The front of a display case must slide out to the left with one finger, under 5 N, and be seen through. It runs upright in two facing grooves, 2.6 mm wide and 4 mm deep, in wooden boards 238 mm apart. Measured from the case's centre line, the grooves are open and flared at the left, 150 mm out. At the right they end blind and round, and a 2 mm sheet's corners meet that end at 143.5 mm. When shut, the door should cover the side walls, whose outer faces are at 147.5 mm on both sides and whose front edges lie 2 mm behind the grooves' midline. It must not carry the top board. Owners shove it shut with up to 150 N and often take it right out. Production is 2,000 a year, for dry and damp rooms.

At 295 mm wide, the door covers both side walls, but the grooves stop it at 143.5 mm. So each corner has a step, 4 mm long and 4.5 mm high to clear the boards.

It is laser-cut from 2 mm acrylic, which leaves 0.6 mm of play in the groove and 1 mm to the side walls. At 244.8 mm high, it has 1.2 mm of air above and reaches 2.8 mm into the upper groove. The upper stop catches about 1 mm of it; 150 N needs testing. Its weight of 1.7 N at a friction coefficient of 0.4 takes 0.7 N; past half travel the hand must carry it.

Ramps of 4 × 1.5 mm at the ends of the running edges lift it onto the groove's floor when it is fed back in. All four corners are alike, so either end can lead. A 5 × 12 mm slot, 4 mm from one edge, takes a fingernail.

The part in OpenSCAD (millimetres):

```openscad
// Door, lying flat and centred on the origin: X runs to the right along the grooves, Y is up in the case.

$fn = 96;

HEIGHT = 260;
WOOD = 11;  // the boards below and above the door: bare sanded pine, edge-glued strips with the grain along the width
SHEET = 2;  // extruded acrylic, stock thickness, within 0.1
SHEET_R = 1;  // corners of the pull slot
TAB_R = 0.5;  // corners of walls and door
GAP = 0.5;  // under the door's steps
INSIDE_H = HEIGHT - 2 * WOOD;
DOOR_W = 295;  // shut, it is flush with the outside of both side walls
DOOR_PLAY = 1.2;  // air above the door
TRACK_DEPTH = 4;
DOOR_H = INSIDE_H + 2 * TRACK_DEPTH - DOOR_PLAY;
// steps in the door's corners leave more wood behind the stops
STOP_L = 4;
STOP_H = TRACK_DEPTH + GAP;
RUNNER_L = DOOR_W - 2 * STOP_L;
RUNNER_RAMP = [4, 1.5];  // lifts the door onto the track's floor: along the edge, and high
// fingernail slot
PULL_W = 5;
PULL_H = 12;
PULL_X = 141;
eps = 0.01;

// A rectangle with its corners cut off as a lead-in.
module tongue(length, height, lead_in) {
    x = length / 2;
    y = height / 2;
    along = lead_in[0];
    high = lead_in[1];
    end = [[x - along, -y], [x, high - y], [x, y - high], [x - along, y]];
    polygon(concat(end, [for (p = end) -p]));
}

// Rounds the outer and inner corners of a profile.
module rounded(r) {
    offset(r = r) offset(delta = -r)
        offset(r = -r) offset(delta = r)
            children();
}

module pull() {
    translate([PULL_X, 0, 0])
        linear_extrude(SHEET + 2 * eps, center = true)
            offset(r = SHEET_R)
                square([PULL_W - 2 * SHEET_R, PULL_H - 2 * SHEET_R], center = true);
}

module door() {
    difference() {
        linear_extrude(SHEET, center = true)
            rounded(TAB_R)
                union() {
                    square([DOOR_W, DOOR_H - 2 * STOP_H], center = true);
                    tongue(RUNNER_L, DOOR_H, RUNNER_RAMP);
                }
        pull();
    }
}

door();
```
